Two 25 x 42 x 9 mm ball bearings carry a rover's steering spindle, and a nut at the top clamps their inner rings with up to 5 kN. Their outer rings rest against a fixed shoulder 29 mm long with a 38 mm bore; something must hold the inner rings exactly as far apart, so that the clamp does not load the balls. The inner rings are about 30.4 mm across on their faces. The same piece turns with the 25 mm spindle and carries a ring magnet, 34 mm outside, 28 inside and 4 high, centred midway between the bearings for an angle sensor. It runs in a closed, dry space, and four are needed a year.

Length is the one size that matters. At 29 mm, the same as the fixed shoulder, the nut's force runs from ring to ring through the spacer and the balls stay free. The end is therefore faced to length after parting off.

The lower part is 30 mm across, which stays on the inner ring's face and off the seal. At 12.5 mm above the lower bearing it steps down to 27.96 mm. The magnet slides over the upper part, is glued there against the step so that it can't turn on its own, and comes out centred between the bearings, 2 mm clear of the shoulder's bore.

The 25.2 mm bore slides over the spindle. At its chamfered end the slim part has 89 mm² of metal, so 5 kN gives 56 MPa, which 6061 bears easily. It is turned from tube; the aluminium also leaves the magnet's field alone.

CAD program (CadQuery, mm):

```python
"""Bearing spacer. As long as the fixed shoulder: the nut clamps both inner rings through it, and the balls stay free. Its lower end, on the lower bearing, is at z = 14"""

import cadquery as cq

PILOT_PLAY = 0.04
STEER_BEARING = (25, 42, 9)
STEER_BEARINGS_AT = (5, 43)
MAGNET, SPACER_D = (28, 34, 4), 30
SPACER_Z = STEER_BEARINGS_AT[0] + STEER_BEARING[2], STEER_BEARINGS_AT[1]
READER_Z = sum(SPACER_Z) / 2


def half_section(points):
    """Half of a turned section, as (radius, z)."""
    return cq.Workplane("XZ").polyline(points).close()


def spacer_profile():
    """The outside from below; the magnet lies on its step."""
    (low, high), wide, slim, ledge = SPACER_Z, SPACER_D / 2, (MAGNET[0] - PILOT_PLAY) / 2, READER_Z - MAGNET[2] / 2
    return [(wide, low), (wide, ledge), (slim, ledge), (slim, high - 0.3), (slim - 0.3, high)]


SPACER_BORE, SPACER_LEAD = STEER_BEARING[0] + 0.2, 0.8

(low, high), bore = SPACER_Z, SPACER_BORE / 2
spacer = half_section(
    [*spacer_profile(), (bore, high), (bore, low + SPACER_LEAD), (bore + SPACER_LEAD, low)]
).revolve(360, (0, 0, 0), (0, 1, 0))

result = spacer
```
